A sanding belt runs round a driven wheel and two free ones. Design the free wheel.

- The belt is 25.4 mm wide. Its path is laid out for a running diameter of 48 mm.
- The wheel must help to keep the belt central.
- It turns on a sealed ball bearing, 15 x 35 x 11 mm, centred on the belt. The inner ring is held on a fixed axle; the outer ring turns with the wheel.
- Neighbouring parts leave 15.5 mm to either side of the belt's centreline.
- Belt pull on the wheel is up to 80 N, at about 7,000 rpm.
- Abrasive dust is always present.
- Bearing and wheel may be replaced together.
- Two go into each machine, so 40,000 a year. Cost matters.

Cost and 40,000 a year point to a wheel moulded straight round its bearing. There is no seat to bore and no press fit to hold. The price of that is that the wheel runs only as true as the mould sets the bearing, and a worn bearing takes its wheel with it.

Glass-filled nylon, PA6-GF30, is stiff enough for a thin section. The hub is about 2.3 mm thick round the bearing. A lip covers 1.5 mm of each face of the outer ring, so the bearing can't move sideways.

The rim is 28 mm wide, 1.3 mm more than the belt on each side, and its radius falls by 0.5 mm towards the edges. This crown centres the belt. The mould parts at the crown's highest line, so both halves draw freely. A 2.6 mm web and six ribs, 2 mm thick, join hub and rim.

The part in CadQuery (millimetres):

```python
"""Idler wheel."""

import math
import cadquery as cq

IDLER_BEARING = (15, 21.4, 35, 11)
IDLER_D = 48
WHEEL_W = 28
CROWN = 0.5


def lean(length, angle):
    return length * math.tan(math.radians(angle))


def turned(*profile):
    """The solid that a half section of (radius, z) sweeps about Z."""
    return cq.Workplane("XZ").polyline(profile).close().revolve(360, (0, 0, 0), (0, 1, 0))


def wheel_rim(d, rim, hub_r, ribs, draft=1):
    """A crowned rim on a web with radial ribs; the ribs start at hub_r."""
    r, half, root = d / 2, WHEEL_W / 2, d / 2 - rim - lean(WHEEL_W / 2, draft)
    wheel = (
        cq.Workplane("XZ")
        .moveTo(r - CROWN, -half)
        .threePointArc((r, 0), (r - CROWN, half))
        .lineTo(r - rim, half)
        .lineTo(root, 1.3)
        .lineTo(hub_r, 1.3)
        .lineTo(hub_r, -1.3)
        .lineTo(root, -1.3)
        .lineTo(r - rim, -half)
        .close()
        .revolve(360, (0, 0, 0), (0, 1, 0))
    )
    spokes = (
        cq.Workplane("XY")
        .polarArray((hub_r + r - 1.2) / 2, 30, 360, 6)
        .rect(r - 1.2 - hub_r, 2)
        .extrude(ribs, both=True, taper=draft)
    )
    return wheel.union(spokes)


r, half = IDLER_BEARING[2] / 2, IDLER_BEARING[3] / 2
side = [(19.7, half + 1.8), (16.1, half + 1.8), (16, half), (r, half)]
hub = turned((19.9, 0), *side, *[(radius, -z) for radius, z in side[::-1]])

result = wheel_rim(IDLER_D, 2.1, 18.5, 5).union(hub)
```
